Design the rim that runs round the left side, bottom and right side of the printer's front door and hides the gap between its front and rear sheets.

Heights are from the floor, depths from the door's front. The cabinet behind is 580 mm wide, its underside is at 18 mm and its lower corners have a radius of 46 mm; the door must continue that outline. The door is 42 mm deep. Its steel front sheet lies 0.5 mm back and has flanges 20 mm deep, whose outer faces are 287 mm either side of the middle and 21 mm above the floor.

On the left the rim ends under a visor whose edge falls 30° to the rear, from 809 mm at the front. On the right it ends at 599 mm under a hand grip, whose foot is level for 16 mm and then falls 30°.

The door turns 180° about its left edge, 46 mm back, until its side lies flat on the cabinet. It stands in ordinary rooms. Yearly need: 1,500.

One strip of 2.5 mm 5052 sheet, laser-cut, bent at two corners and powder-coated, makes the whole rim without a seam. In aluminium it weighs 1,889 × 42 × 2.5 mm × 2.7 g/cm³ = 0.54 kg; steel would put 1.6 kg on the hinges.

- **Corners:** 43.5 mm inside and 46 mm outside, to carry on the cabinet's outline.
- **Fixing:** it is bonded to the front sheet's flanges. Raised screw heads on the left side would strike the cabinet when the door lies fully open. The rim's inner faces stand 0.5 mm off the flanges all round. The powder coats on rim and flange, about 0.08 mm each, leave 0.34 mm of that for the adhesive. A rim of 3 mm sheet would touch the flanges and leave no room for either.
- **Thickness:** the flanges support only the front half of the depth. The rear 21.5 mm stands free, and 2.5 mm sheet keeps it straight there: a push of 50 N on 50 mm of its edge bends it by 50 × 21.5³ / (3 × 70,000 × 65) = 0.04 mm.
- **Ends:** the left end is level at 789 mm for 16 mm, then falls 30° to the rear. It runs parallel to the visor, about 11 mm below it. The right end has the same shape from 599 mm, to meet the grip's foot.

The part in build123d (millimetres):

```python
"""Door band."""

from math import radians, tan
from build123d import *

HALF = 290
BOTTOM = 18
TOP = 1018
CORNER = 46
SKIN = 2.5  # leaves 0.5 round the front sheet's flanges for adhesive and paint
RAKE = tan(radians(30))  # the visor, the rim's ends and the grip's foot share this slope
DOOR_D = 42
DOOR_TOP = 789
DOOR_LAND = 16
GRIP_FOOT = 599
X, Y, Z = Vector(1, 0, 0), Vector(0, 1, 0), Vector(0, 0, 1)
CUT = Mode.SUBTRACT


def outline(points):
    """A polygon; a third number rounds that corner."""
    with BuildSketch(mode=Mode.PRIVATE) as sketch:
        Polygon(*[p[:2] for p in points], align=None)
        for u, v, radius in (p for p in points if len(p) == 3):
            fillet(sketch.vertices().sort_by_distance((u, v, 0))[0], radius)
    return sketch.sketch


def folded(path, thickness):
    """The section of a bent sheet that lies to the left of its path; a third number is a bend's inner radius, else one thickness."""
    points = [Vector(*p[:2]) for p in path]
    ways = [(b - a).normalized() for a, b in zip(points, points[1:])]
    near, far = [], []
    for point, given, before, after in zip(points, path, [ways[0], *ways], [*ways, ways[-1]]):
        other = point + Z.cross(before + after) * (thickness / (1 + before.dot(after)))
        radius, turn = given[2] if len(given) == 3 else thickness, before.cross(after).Z
        bent = abs(turn) > 1e-6
        near.append((point.X, point.Y, radius + thickness * (turn > 0))[:2 + bent])
        far.append((other.X, other.Y, radius + thickness * (turn < 0))[:2 + bent])
    return outline(near + far[::-1])


def prism(axis, sketch, span, mode=Mode.ADD):
    """Extrudes a sketch over a span of x (drawn in y, z), of y (in x, z) or of z (in x, y)."""
    plane, way = {"x": (Plane.YZ, X), "y": (Plane.XZ, Y), "z": (Plane.XY, Z)}[axis]
    extrude(Pos(way * min(span)) * (plane * sketch), max(span) - min(span), dir=way, mode=mode)


def door_edge(top, beyond=0):
    """What lies above a door edge that runs level at the front and falls toward the cabinet."""
    rear = DOOR_D + beyond
    return outline([(-beyond, top), (DOOR_LAND, top), (rear, top - (rear - DOOR_LAND) * RAKE), (rear, TOP), (-beyond, TOP)])


with BuildPart() as band:
    prism("y", folded([(-HALF, DOOR_TOP), (-HALF, BOTTOM, CORNER - SKIN), (HALF, BOTTOM, CORNER - SKIN), (HALF, GRIP_FOOT)], SKIN), (0, DOOR_D))
    prism("x", door_edge(DOOR_TOP), (-HALF, 0), CUT)
    prism("x", door_edge(GRIP_FOOT), (0, HALF), CUT)

result = band.part
```
